We need the barrel of a spring balancer that helps to lift a robot's arm. It swings on two trunnions; their axis is zero, and the rod leaves at the positive end.

Inside are coil springs 215 in outside diameter and a piston of 218, which travels between -191 and -19. The springs push the front cap outward with up to 33 kN, varying at every arm movement.
- Front cap: face at +270, spigot 229.6 × 11, permanently fixed.
- Rear cap: face at -225, spigot 229.6 × 30. It must come off for spring changes and has eight radial M10 threads, 15 mm from its face. It sees 7 kN, only during service.
- Trunnion bosses: round spigots of 69.8, one at each side, welded in.

The barrel swings between cast ears 278 apart. It must keep out dust. 120 a year.

A thick tube is already most of the part, so the can is made from S355 tube, which welds well to the front cap and bosses. It is 245 outside and 225 inside, and leaves the piston 3.5 mm a side and the ears 16.5.

Both ends are faced and bored to 230 for the caps, 12 deep in front and 31 behind. The 0.2 mm a side leaves room for what the bosses' welds draw in. The wall there is 7.5, and its section of 5,600 mm² carries 33 kN at 6 MPa. That is low enough for a welded part under changing load, but only if the front cap's weld goes through the whole wall. Against a square edge, a weld from outside reaches only about 4 of the 7.5 mm. So the can's front edge has an outside bevel of 6 mm at 45°, which leaves a land of 0.9 beside the bore's 0.6 lead-in chamfer, thin enough for the first run to melt through.

A 70 mm hole goes straight through both walls at zero, so the bosses sit opposite each other. Eight 11 mm holes at the rear take radial screws. The rear cap comes off without cutting a weld. Dry, this end doesn't keep out dust: the cap has its 0.2 mm gap, and the flat screw heads stand up to 0.3 mm off the round wall. So the spigot and the screw heads are set in an elastic sealant, which fills both gaps and still lets the cap come off. It is renewed at each spring change.

The part in FreeCAD (millimetres):

```python
"""Balancer can."""

import math
import FreeCAD as App
import Part
from FreeCAD import Vector

CLEARANCE = {4: 4.5, 5: 5.5, 6: 6.6, 8: 9, 10: 11, 12: 13.5, 16: 17.5, 20: 22, 24: 26}
LEAD = -0.6  # lead-in chamfer, as a corner of an outline
X = Vector(1, 0, 0)
Z = Vector(0, 0, 1)


def outline(corners):
    """A closed face through corners (radius, height); a negative third number chamfers that corner."""
    points, path = [Vector(c[0], 0, c[1]) for c in corners], []
    for k, corner in enumerate(corners):
        p, size = points[k], corner[2] if len(corner) > 2 else 0
        a, b = (points[k - 1] - p).normalize(), (points[(k + 1) % len(points)] - p).normalize()
        path += [p - a * size, p - b * size] if size else [p]
    return Part.Face(Part.makePolygon(path + path[:1]))


def polar(radius, angle):
    return Vector(radius * math.cos(math.radians(angle)), radius * math.sin(math.radians(angle)), 0)


def ring(circle, count, start=0):
    return [polar(circle / 2, start + 360 * k / count) for k in range(count)]


CAN_D, CAN_BORE, CAN_Z = 245, 225, (-225, 270)
CAN_SEAT = 230  # both ends of the tube are bored for the caps
WELD_BEVEL = -6  # groove for the front cap's weld, as a corner of an outline
SEAT_STEP, CAP_SEAT = 6, -5  # each spring stands round a step of the piston and in a recess of the front cap
CAP_SPIGOT = 30  # the rear cap's; set in sealant against dust, like the heads of its screws
CAN_SCREW_WAYS = ring(2, 8, 22.5)
CAN_SCREWS = [Part.makeCylinder(CLEARANCE[10] / 2, 11, way * (CAN_D / 2) + Z * (CAN_Z[0] + CAP_SPIGOT / 2), way * -1)
              for way in CAN_SCREW_WAYS]
CAN_FLOORS = (CAN_Z[0] + CAP_SPIGOT + 1, CAN_Z[1] + CAP_SEAT - SEAT_STEP - 1)
CAN_BLANK = [(CAN_BORE / 2, CAN_FLOORS[0]), (CAN_SEAT / 2, CAN_FLOORS[0]), (CAN_SEAT / 2, CAN_Z[0], LEAD), (CAN_D / 2, CAN_Z[0]),
             (CAN_D / 2, CAN_Z[1], WELD_BEVEL), (CAN_SEAT / 2, CAN_Z[1], LEAD), (CAN_SEAT / 2, CAN_FLOORS[1]), (CAN_BORE / 2, CAN_FLOORS[1])]
BOSS_D = 70

can = outline(CAN_BLANK).revolve(Vector(0, 0, 0), Z, 360)
can = can.cut(Part.makeCylinder(BOSS_D / 2, 2 * CAN_D, X * -CAN_D, X))
can = can.cut(CAN_SCREWS)

result = can
Part.show(result)
```
